A robot's lift runs on an upright spine, 45 mm wide and 15 mm thick, which stands on end on a 10 mm steel plate. Two bolts in its end hold it, 7.5 mm in front of its rear face. This part stiffens that joint from behind.

Datum: x right from the spine's centre line, y back from its rear face, z up from the plate. The plate has a countersunk M8 hole at (12, 10). The spine has 5.5 mm through holes at x 12, z 37.5 and 59.5.

When the hand presses on a pipette tip, 25 N acts upward 515 mm in front of the spine: 25 x 0.515 = 12.9 N m, tilting it backwards. The arm's weight tilts it forwards.

A USB socket's body fills x -20.5 to -7.5 and z 51.5 to 63.5, from y 17 backwards. The space is dry and closed. Quantity: 150 a year.

The spine's end is only 15 mm thick. Tilting backwards over its own rear edge, it would pull its two bolts with 12.9 / 0.0075 = 1,720 N. A 20 mm square block behind it moves that edge back, and the pull drops to 12.9 / 0.0275 = 470 N. When the arm's weight tilts the spine forwards, the M8 bolt under the block holds it down.

It is sawn from square 6061 bar, faced at both ends so that it stands square, then drilled and tapped in a jig. Nothing else needs machining.

The 20 mm section leaves 6 mm of metal beside the M8 thread and room for M5 threads 12 mm deep. Centred on x 12, it passes the USB socket with 9.5 mm to spare; on the spine's centre line it would run into it. At 70 mm tall it ends 10.5 mm above the upper screw. The M8 thread is 17 mm deep and stops below the lower cross screw.

The model, in FreeCAD:

```python
"""Spine brace. The datum (spine's centre line, its rear face, top of the plate) lies at (0, 53, 10.5) here; the axes point the same way."""

import FreeCAD as App
import Part
from FreeCAD import Vector

Y = Vector(0, 1, 0)
Z = Vector(0, 0, 1)
PITCH = {2.5: 0.45, 3: 0.5, 4: 0.7, 5: 0.8, 6: 1, 8: 1.25}
PLATE_T = 10
MAT_T = 1.5
MAT_RECESS = 1
SOLE = MAT_T - MAT_RECESS
DECK = SOLE + PLATE_T
SPINE_FRONT = 38
SPINE_BACK = 53
BRACE_W, BRACE_H = 20, 70
BRACE_AT = Vector(12, SPINE_BACK + BRACE_W / 2, 0)
BRACE_SCREWS = [Vector(BRACE_AT.x, SPINE_FRONT, z) for z in (48, 70)]


def holes(shape, points, way, d, depth):
    for p in points:
        shape = shape.cut(Part.makeCylinder(d / 2, depth, p, way))
    return shape


def tapped(shape, points, way, m, depth):
    """Blind threads, with the tap drill's overrun."""
    shape = holes(shape, points, way, m, depth)
    return holes(shape, points, way, m - PITCH[m], depth + 3 * PITCH[m])


corner = BRACE_AT + Vector(-BRACE_W / 2, -BRACE_W / 2, DECK)
brace = Part.makeBox(BRACE_W, BRACE_W, BRACE_H, corner)
brace = tapped(brace, [BRACE_AT + Z * DECK], Z, 8, 17)
brace = tapped(brace, [Vector(p.x, SPINE_BACK, p.z) for p in BRACE_SCREWS], Y, 5, 12)

result = brace
Part.show(result)
```
